This part hangs a 1.2 kg cabinet heater on a rail or bolts it to a panel. Datum: the body's centre line, its back face (y 0, rearward positive) and the unit's lowest level (z 0), in mm.

- Rail: EN 60715, 35 x 7.5, lips 1 thick, centre z 62.5. The weight, 12 N, acts 80 in front of it.
- Or four M6 screws, driven from the front past a body 126 wide.
- Body: two feet end at z 5.5, at x ±52.5, y -10.5, with holes for 3.5 tapping screws. The top is at z 114, with 9 wide wells above the feet.
- Rail catch: 40 wide, 3 thick at the rail, sliding down 2.4 against the lower rail lip.
- Its leaf spring: 72 x 4.2 x 0.8, ends at z 35.5; up to 22 N.
- Unit limits: 180 wide, 135 high.
- Air to 60 °C; 20,000 a year.

The weight tips the heater off the rail: 12 x 80 / 35 = 27 N pulls at the upper lip. Three hooks 18 mm wide share it. Their slots taper from 1.5 to 1.1 mm, so a 1 mm lip enters easily and sits with only 0.1 mm of play. The lower ledges are only 2 mm deep, which lets the unit tilt on and off.

I mould it in PA6-GF30 V0, stiff enough for a 2.5 mm plate. Windows under the hooks let the mould's steel form them without slides; one slide cores the lugs.

The bracket slides on from behind. A lip passes over the body's top, with studs that snap into the wells, and two lugs go under the feet and take the screws. Four ears, 145 mm apart across the body, have slots over 7.5 mm wide for M6 and leave room for the screw heads. A flare to 10 mm at the front would be as wide as an M6 cap screw's head, which would sink in and wedge the ear apart. So the slots open to only 8.5 mm there, which leaves 3 mm of flat on each side. A bare head would bear on just 0.75 mm of it, so each screw takes a large M6 washer, 18 mm across, which covers the flat and passes the body with 0.5 mm to spare. The model still lacks these washers. Ribs on the front guide the catch, and two ledges carry the spring's ends.

CAD program (CadQuery, mm):

```python
"""Bracket. Here y 0 is the body's centre, 63 mm in front of its back face; x and z are the brief's."""

from math import cos, radians, tan
import cadquery as cq

WALL = 2
DRAFT = 0.6
PLAY = 0.15
BODY = 126
HALF = BODY / 2
Z_FOOT = 5.5
Z_BASE = 16.5
Z_TOP = 114
FOOT_BORE = 7.5
WELL_D = 9
SCREW_HOLE = 3.9
RIB = 1.5
FAN_HOLES = 105
BRACKET_W, WEB_W, BRACKET_T, Y_PLATE, Y_EAR, Y_BACK = 120, 135, 2.5, 71.5, 70, 78
Y_NECK, Y_LIP, Z_LIP, HEIGHT, Y_LUG, LUG_W = 66, 51, 115.5, 119.3, 47.5, 12.5
EAR_SPAN, EAR_RISE, EAR_W, EAR_H, EAR_R, EAR_SLOT = 145, 68, 15, 24, 7, (15.5, 7.5)  # slots for M6
Z_RAIL, Y_RAIL, WEB_H = 62.5, Y_PLATE + BRACKET_T, EAR_RISE + EAR_H
RECESS, RAIL_SLOT, HOOK_MOUTH, HOOK_REACH, LEDGE = 35.4, 1.1, 1.5, 2, 2  # foot for an EN 60715 rail 35 x 7.5
HOOK_W, HOOK_XS, STUD_W, STUD_BITE, Z_LUG_SEAT = 18, (-48, 0, 48), 3, 1.2, 3.2
CATCH_W = 40
CATCH_T = 3
CATCH_TRAVEL = 2.4
CATCH_OVER = 0.8
Y_CATCH = 69
LEAF_SPAN = 72
LEAF_T = 0.8
LEAF_R = 4
LEAF_SLOPE = 10
Z_HOOK, Z_LEDGE, Y_STUD = Z_RAIL + RECESS / 2, Z_RAIL - RECESS / 2, (FAN_HOLES + WELL_D) / 2 - 0.35
Z_CATCH, LEAF_RISE = Z_LEDGE + CATCH_OVER, LEAF_SPAN / 2 * tan(radians(LEAF_SLOPE))
Z_LEAF = Z_CATCH - CATCH_T - LEAF_T - LEAF_RISE + LEAF_R * (1 / cos(radians(LEAF_SLOPE)) - 1)


def outline(corners):
    """A polygon of (x, y) or (x, y, corner radius)."""
    sketch = cq.Sketch().polygon([corner[:2] for corner in corners + corners[:1]]).reset()
    for x, y, radius in (corner for corner in corners if len(corner) == 3):
        sketch = sketch.vertices(cq.selectors.NearestToPointSelector((x, y, 0))).fillet(radius).reset()
    return sketch


def mirrored(half):
    return half + [(x, -y, *radius) for x, y, *radius in reversed(half)]


def bars(width, low, high, *xs):
    return cq.Sketch().push([(x, (low + high) / 2) for x in xs]).rect(width, high - low).reset()


def rounded(width, height, radius, *places):
    return cq.Sketch().push(places).rect(width, height).reset().vertices().fillet(radius).reset()


CORNERS = [(x * FAN_HOLES / 2, y * FAN_HOLES / 2) for y in (-1, 1) for x in (-1, 1)]
EARS = [(x * EAR_SPAN / 2, Z_RAIL + z * EAR_RISE / 2) for x in (-1, 1) for z in (-1, 1)]

z_low, z_high = Z_RAIL - WEB_H / 2, Z_RAIL + WEB_H / 2
edge, waist, tip = BRACKET_W / 2, (EAR_RISE - EAR_H) / 2, (EAR_SPAN + EAR_W) / 2
half_web = [(Z_FOOT, -edge, 1), (z_low, -edge, 1), (z_low, -tip, EAR_R), (Z_RAIL - waist, -tip, EAR_R),
            (Z_RAIL - waist, -WEB_W / 2, 3), (Z_RAIL + waist, -WEB_W / 2, 3), (Z_RAIL + waist, -tip, EAR_R), (z_high, -tip, EAR_R)]

# Lip over the body's top and lugs under its two feet
lip = outline([(Y_PLATE, z_high - BRACKET_T), (Y_PLATE, z_high), (Y_EAR, z_high), (Y_EAR, HEIGHT),
               (Y_LIP + 4, HEIGHT - 0.2, 8), (Y_LIP, Z_LIP + 1.2), (Y_LIP, Z_LIP + 0.2), (Y_NECK, Z_LIP),
               (Y_NECK, z_high - BRACKET_T + 0.1)])
lugs = outline([(Y_EAR, 0), (Y_EAR, Z_FOOT), (Y_PLATE, Z_FOOT), (Y_PLATE, Z_FOOT + BRACKET_T),
                (Y_NECK, Z_FOOT + BRACKET_T - 0.1), (Y_NECK, Z_FOOT + 0.1), (Y_LUG, Z_FOOT - 0.1), (Y_LUG, 0)])
plan = outline([(edge, Y_PLATE), (-edge, Y_PLATE), (0.3 - edge, Y_LUG, 3.4), (edge - 0.3, Y_LUG, 3.4)])
gap = outline(mirrored([(Y_LUG - 1, LUG_W - edge - 7), (Y_LUG + 1.5, LUG_W - edge, 5), (Y_NECK, LUG_W - edge + 0.3)]))
near, far = (FAN_HOLES - FOOT_BORE) / 2 - 0.2, BRACKET_W / 2 - WALL
lug_pockets = rounded(far - near, Y_EAR - WALL - near, FOOT_BORE / 2,
                      *[(side * (near + far) / 2, (near + Y_EAR - WALL) / 2) for side in (-1, 1)])
bracket = (
    cq.Workplane("YZ", origin=(-edge, 0, 0)).placeSketch(lip).extrude(BRACKET_W)
    .union(cq.Workplane("YZ", origin=(-edge, 0, 0)).placeSketch(lugs).extrude(BRACKET_W))
    .intersect(cq.Workplane("XY").placeSketch(plan).extrude(HEIGHT))
    .cut(cq.Workplane("YX", origin=(0, 0, Z_BASE)).placeSketch(gap).extrude(Z_BASE))
    .cut(cq.Workplane("XY").placeSketch(lug_pockets).extrude(Z_LUG_SEAT, taper=1))
    .cut(cq.Workplane("XY", origin=(0, 0, Z_LUG_SEAT)).pushPoints(CORNERS[2:])
         .circle(SCREW_HOLE / 2).extrude(Z_BASE - Z_LUG_SEAT))
)

# Studs snap into the wells in the body's top
for x, y in CORNERS[2:]:
    stud = (
        cq.Workplane("YZ", origin=(x - STUD_W / 2, 0, 0))
        .polyline([(Y_STUD, Z_LIP + 1), (y - 0.5, Z_LIP + 1), (y - 0.5, Z_TOP + 1),
                   (Y_STUD - 1.5, Z_TOP - STUD_BITE), (Y_STUD, Z_TOP - STUD_BITE)])
        .close().extrude(STUD_W)
    )
    bracket = bracket.union(stud)
stud_windows = bars(STUD_W + 1, Z_TOP - STUD_BITE - 0.5, Z_LIP + 0.4, -FAN_HOLES / 2, FAN_HOLES / 2)
bracket = bracket.cut(
    cq.Workplane("XZ", origin=(0, Y_EAR, 0)).placeSketch(stud_windows).extrude(Y_EAR - Y_STUD, taper=DRAFT)
)

# Ribs back the body, seat the rail spring and guide the catch
ribs = bars(WALL, Z_FOOT + 1, z_high - 0.5,
            *[side * x for side in (-1, 1) for x in (edge - 1.2, LEAF_SPAN / 2 + 1.6)])
seats = bars(6, Z_LEAF - WALL, Z_LEAF, *[side * (LEAF_SPAN / 2 - 1.5) for side in (-1, 1)])
guides = bars(RIB, Z_BASE, Z_CATCH, *[side * ((CATCH_W + RIB) / 2 + 0.2) for side in (-1, 1)])
front = cq.Workplane("XZ", origin=(0, Y_PLATE, 0))
bracket = (
    bracket
    .union(front.placeSketch(ribs).extrude(Y_PLATE - HALF - PLAY, taper=DRAFT))
    .union(front.placeSketch(seats).extrude(Y_PLATE - HALF - 0.5, taper=DRAFT))
    .union(front.placeSketch(guides).extrude(Y_PLATE - Y_CATCH))
)

# Plate and ears
bracket = (
    bracket
    .union(cq.Workplane("ZX", origin=(0, Y_PLATE, 0)).placeSketch(outline(mirrored(half_web))).extrude(BRACKET_T))
    .union(front.placeSketch(rounded(EAR_W, EAR_H, EAR_R, *EARS)).extrude(Y_PLATE - Y_EAR, taper=2))
    .union(cq.Workplane("ZX", origin=(0, Y_RAIL, 0))
           .placeSketch(rounded(EAR_H, EAR_W, EAR_R, *[(z, x) for x, z in EARS]))
           .extrude(Y_BACK - Y_RAIL, taper=2))
)
# The slots have no flare in front, so that a large washer finds a flat
bracket = bracket.cut(
    cq.Workplane("ZX", origin=(0, Y_EAR, 0))
    .pushPoints([(z, x) for x, z in EARS])
    .slot2D(EAR_SLOT[0] + 1, EAR_SLOT[1] + 1)
    .extrude(Y_BACK - Y_EAR, taper=3)
)

# Rail foot: three tapered hooks, each over a window; the lower ledges are short, so that it tilts on and off
rail = cq.Workplane("ZX", origin=(0, Y_RAIL, 0))
hook_bar = (
    rail.pushPoints([(Z_HOOK + BRACKET_T / 2, 0)])
    .rect(BRACKET_T, BRACKET_W)
    .extrude(Y_BACK - Y_RAIL, taper=DRAFT)
)
ledges = (
    rail.pushPoints([(Z_LEDGE - BRACKET_T / 2, side * (edge + CATCH_W / 2 + 0.5) / 2) for side in (-1, 1)])
    .rect(BRACKET_T, edge - CATCH_W / 2 - 0.5)
    .extrude(LEDGE, taper=DRAFT)
    .faces(">Y").edges().fillet(1)
)
bracket = bracket.union(hook_bar).union(ledges)
for x in HOOK_XS:
    hook = (
        cq.Workplane("YZ", origin=(x - HOOK_W / 2, 0, 0))
        .polyline([(Y_RAIL + RAIL_SLOT, Z_HOOK), (Y_RAIL + HOOK_MOUTH, Z_HOOK - HOOK_REACH),
                   (Y_BACK - 0.3, Z_HOOK - HOOK_REACH), (Y_BACK - 0.3, Z_HOOK + 1), (Y_RAIL + RAIL_SLOT, Z_HOOK + 1)])
        .close().extrude(HOOK_W)
    )
    bracket = bracket.union(hook)
hook_windows = bars(HOOK_W, Z_HOOK - HOOK_REACH, Z_HOOK, *HOOK_XS)
catch_window = bars(CATCH_W + 0.4, Z_CATCH - CATCH_T - CATCH_TRAVEL, Z_CATCH, 0)
for window in (hook_windows, catch_window):
    bracket = bracket.cut(cq.Workplane("XZ", origin=(0, Y_RAIL, 0)).placeSketch(window).extrude(BRACKET_T))

result = bracket
```
